Two fan frames meet flange to flange and need a fastener at each corner that a worker can push in by hand. Each flange is 4 mm thick with a 3.2 mm hole. The hole's centre is 4 mm from the two outer edges and 22.6 mm from the fan's axis. The fan's round tube, 21 mm in radius about that axis, stands up beside the hole on both sides. The fastener goes in along the hole from a space 17.5 mm long.

It has to keep the flanges drawn together with no end play, against rotor unbalance of about 0.2 N at up to 15,800 rpm. Flange thickness will vary a little from shot to shot. V-0 plastic, up to 60 °C. At four to a fan we use 400,000 a year.

A screw and nut at each corner would cost hand time, so this is a snap pin moulded in PA6 V-0, which bends far without breaking.

The shank is 3.1 mm in diameter and split by a 1.3 mm slit. Each leg carries a barb 0.42 mm proud of the hole, and the half slit of 0.65 mm lets it close fully. Over 5.5 mm of leg that is a strain of about 2%.

A square-backed barb would need clearance to snap and would then rattle. These backs are 30° wedges, set so that the legs stay sprung in by 0.18 mm against the rim. They keep pulling, and take up flanges that are as much as 0.1 mm thin.

The head is 5.8 mm across, with a flat 1.5 mm from its axis that clears the tube by 0.1 mm. With its head the pin is 12.6 mm long, so it fits the space.

The model, in FreeCAD:

```python
"""Frame pin. Spring pin that draws the frames together. Its head is open toward the fan's tube."""

import math
import FreeCAD as App
import Part
from FreeCAD import Vector

MID_FLANGE = 4
PIN_HOLE = 3.2
PIN_D, PIN_HEAD, PIN_HEAD_H, SPLIT, LEG_L = 3.1, 5.8, 2.6, 1.3, 5.5
BARB = 0.42
WEDGE = 30
PIN_PRESS = 0.18


def arch(points, depth):
    """A prism on an arc through the first three points, closed by straight lines through the rest."""
    arc = Part.Arc(*points[:3]).toShape()
    lines = Part.makePolygon(points[2:] + points[:1])
    return Part.Face(Part.Wire([arc] + lines.Edges)).extrude(depth)


def turned(profile):
    """A solid of revolution about the y axis, from (radius, y) points."""
    # the seam lies toward +z, where the slit opens
    points = [Vector(0, y, r) for r, y in profile]
    face = Part.Face(Part.makePolygon(points + points[:1]))
    return face.revolve(Vector(0, 0, 0), Vector(0, 1, 0), 360)


def split_peg(d, grip, press, slit, leg):
    """A split peg from y = 0 along -y, with a barb both ways. Each barb's wedge is drawn by press into the rim of its hole."""
    rim, slope, tip = PIN_HOLE / 2 + press, math.tan(math.radians(WEDGE)), -grip - 2
    wedge = lambda r: (r, -grip - (r - rim) * slope)
    barbs = turned(
        [(0, -grip), wedge(PIN_D / 2 - 0.1), wedge(PIN_HOLE / 2 + BARB), (PIN_HOLE / 2 + BARB, -grip - 0.5), (1, tip + 0.1), (0, tip + 0.1)]
    ).common(Part.makeBox(2 * PIN_HOLE, 6, 1.2, Vector(-PIN_HOLE, -grip - 3, -0.6)))
    end = tip + leg + 2 - slit / 2
    slot = arch(
        [
            Vector(-slit / 2, end, -PIN_HOLE),
            Vector(0, end + slit / 2, -PIN_HOLE),
            Vector(slit / 2, end, -PIN_HOLE),
            Vector(slit / 2, tip - 1, -PIN_HOLE),
            Vector(-slit / 2, tip - 1, -PIN_HOLE),
        ],
        Vector(0, 0, 2 * PIN_HOLE),
    )
    peg = turned([(0, 0), (d / 2, 0), (d / 2, -grip), (d / 2 - 0.05, tip + 1), (1.1, tip), (0, tip)])
    return peg.fuse(barbs).cut(slot)


half_flat = math.sqrt((PIN_HEAD / 2) ** 2 - 1.5 ** 2)
head = arch(
    [Vector(-half_flat, 0, -1.5), Vector(0, 0, PIN_HEAD / 2), Vector(half_flat, 0, -1.5)],
    Vector(0, PIN_HEAD_H, 0),
)
recess = arch(
    [
        Vector(-1.7, PIN_HEAD_H, 0),
        Vector(0, PIN_HEAD_H, 1.7),
        Vector(1.7, PIN_HEAD_H, 0),
        Vector(1.7, PIN_HEAD_H, -3.4),
        Vector(-1.7, PIN_HEAD_H, -3.4),
    ],
    Vector(0, 1 - PIN_HEAD_H, 0),
)
pin = head.cut(recess).fuse(split_peg(PIN_D, 2 * MID_FLANGE, PIN_PRESS, SPLIT, LEG_L))

result = pin
Part.show(result)
```
